We meter liquid by the pressure that a small gas chamber gives up, and this is the body of that chamber. It should enclose 16 to 20 mL with its cap on. The cap is 48 mm across and screws in with an M36 x 2 spigot that reaches 11 mm below its flange; a 36 x 2 O-ring seals under the flange. The body stands on a 2 mm upright plate with two 4.5 mm holes, 30 mm apart about the chamber's axis, and can be reached from behind the plate. Keep within 30 mm of that axis, because lines pass round it. It sees dry nitrogen, normally at 0.35 bar, but 1.7 bar if a regulator fails. It mustn't leak or change volume with pressure. One goes into each machine, 150 a year.

Only dry gas gets in here, so aluminium will do, and 6061 turns easily from bar. A plastic body would stretch and creep more, and the volume is what we measure by.

The bore is 32 mm across and 18 mm deep below the thread relief. With the 3 mm of relief left under the cap's spigot it encloses 17.6 mL. The outside is 48 mm, flush with the cap. The thinnest wall, 3.7 mm beside the O-ring, sees 0.17 x 20.3 / 3.7 = 0.9 MPa at 1.7 bar.

A recess 1.6 mm deep at the mouth squeezes the 2 mm O-ring by a fifth once the cap's flange meets the rim, so tightening harder changes nothing.

The floor is 12 mm thick to take two blind M4 threads from behind. Their drilled cores end 9.6 mm deep and leave 2.4 mm of metal, so the screws can't open a leak.

CAD program (OpenSCAD, mm):

```openscad
// Dosing chamber. Its back, which meets the plate, is at z = 0; z runs along the axis toward the cap, and lies level in the machine.

$fn = 96;
eps = 0.01;

SCREW_D = 4;
SCREW_PITCH = 0.7;
SEAL_GAP = 1.6;
VESSEL_THREAD = 36;
CHAMBER_R = 24;
CHAMBER_BORE = 16;
CHAMBER_H = 44;
CHAMBER_FLOOR = 12;
CHAMBER_SCREWS = [0, 180];
CHAMBER_SCREWS_R = 15;

// Blind tapped hole going up from z = 0, its core drilled three pitches deeper.
module tapped(d, pitch, depth) {
    translate([0, 0, -eps]) {
        cylinder(d = d, h = depth + eps);
        cylinder(d = d - pitch, h = depth + 3 * pitch + eps);
    }
}

// The half section of a tapped bore from its mouth to its floor, with a relief before the floor.
function female_thread(major, mouth, floor_z, relief) =
    let (way = sign(floor_z - mouth))
    [
        [major / 2, mouth],
        [major / 2, floor_z - way * relief],
        [major / 2 + 0.2, floor_z - way * relief],
        [major / 2 + 0.2, floor_z]
    ];

module chamber() {
    difference() {
        rotate_extrude()
            polygon(concat(
                [
                    [0, 0],
                    [CHAMBER_R - 0.5, 0],
                    [CHAMBER_R, 0.5],
                    [CHAMBER_R, CHAMBER_H],
                    [VESSEL_THREAD / 2 + 2.3, CHAMBER_H],
                    [VESSEL_THREAD / 2 + 2.3, CHAMBER_H - SEAL_GAP]
                ],
                female_thread(VESSEL_THREAD, CHAMBER_H - SEAL_GAP, CHAMBER_H - 14, 4),
                [
                    [CHAMBER_BORE, CHAMBER_H - 14],
                    [CHAMBER_BORE, CHAMBER_FLOOR],
                    [0, CHAMBER_FLOOR]
                ]
            ));

        for (angle = CHAMBER_SCREWS)
            rotate([0, 0, angle])
                translate([CHAMBER_SCREWS_R, 0, 0])
                    tapped(SCREW_D, SCREW_PITCH, 7.5);
    }
}

chamber();
```
